- Turns the forward push of two cams into a downward push that closes a vacuum interrupter.
- Datum: its pivot, a fixed 10 mm axle across the pole.
- Output: a trunnion 28 mm behind the pivot, moving from 4.25 mm above it to 4.25 mm below. Its 8 mm pins reach from 16.5 to 28 mm either side of the pole's centre. A 28 mm spring stands beneath it.
- Input: an 8 mm cross pin, 47 mm from the pivot and below it, with rollers outside the crank. The rollers run on cams that start 22 mm from the centre.
- Room in front: a window 18 mm from the pivot, 17 mm at the height of the cross pin.
- Force: 1,420 N at the trunnion, so 846 N at the rollers.
- It may stand loaded for a year. 6,000 a year.

A spring and a trunnion stand where a solid lever would go, so the crank is a channel that straddles them. Its cheeks are 34 mm apart inside, which leaves 3 mm on each side of the spring. Outside they measure 40 mm, 2 mm clear of each cam.

The web that joins the cheeks stops 17 mm below the pivot. Carried down to the cross pin, it would swing 21 mm forward, and the window is at 17 mm.

Each cheek has a finger over a trunnion pin. The finger is 9 mm deep and 3 mm thick. With half the force, 710 N × 5.3 mm / 40.5 mm³ gives 93 N/mm² at its root.

Laser cutting and folding make both cheeks in one piece. The pivot and pin holes are drilled afterwards, through both cheeks at once, so they line up. The steel is 16MnCr5, because the fingers slide on the pins under load and need a case-hardened surface over a tough core.

The part in CadQuery (millimetres):

```python
"""Bell crank. A channel that hangs from its pivot; its arms, along z, press the trunnion down.

The pivot's axis is x, through the origin. As fitted, y is up and z points back.
"""

import cadquery as cq

AXLE_D = 10
LEVER_ARM, LEVER_HALF, LEVER_T, LEVER_WEB = 47, 20, 3, 14.6
LEVER_HOLES = [(AXLE_D + 0.1, 0), (8.03, -LEVER_ARM)]  # diameter, y


def channel_block(half, z, radius):
    """A block from z to the tips of the arms, with its long edges at z rounded."""
    return (
        cq.Workplane("XY", origin=(0, -LEVER_ARM - 8, z))
        .box(2 * half, LEVER_ARM + 8 + 13, 35 - z, centered=(True, False, False))
        .faces("<Z")
        .edges("|Y")
        .fillet(radius)
    )


# The folded sheet; the inner radius is 1.5 thicknesses
lever = channel_block(LEVER_HALF, -LEVER_WEB, 2.5 * LEVER_T).cut(
    channel_block(LEVER_HALF - LEVER_T, -LEVER_WEB + LEVER_T, 1.5 * LEVER_T)
)

# The side outline; a corner's third number is its radius
corners = [
    (13, -LEVER_WEB, 0),
    (13, 35, 2),
    (4, 35, 1),
    (4, 23, 3),
    (-12, 18, 6),
    (-LEVER_ARM - 8, 7, 7),
    (-LEVER_ARM - 8, -7, 6),
    (-17, -7, 0),
    (-17, -LEVER_WEB, 0),
]
outline = cq.Sketch().polygon([(y, z) for y, z, _ in corners + corners[:1]])
for y, z, radius in corners:
    if radius:
        outline = outline.vertices(cq.selectors.NearestToPointSelector((y, z, 0))).fillet(radius).reset()

side = cq.Workplane("YZ", origin=(-LEVER_HALF, 0, 0))
lever = lever.intersect(side.placeSketch(outline).extrude(2 * LEVER_HALF))

for d, y in LEVER_HOLES:
    lever = lever.cut(side.moveTo(y, 0).circle(d / 2).extrude(2 * LEVER_HALF, combine=False))

result = lever
```
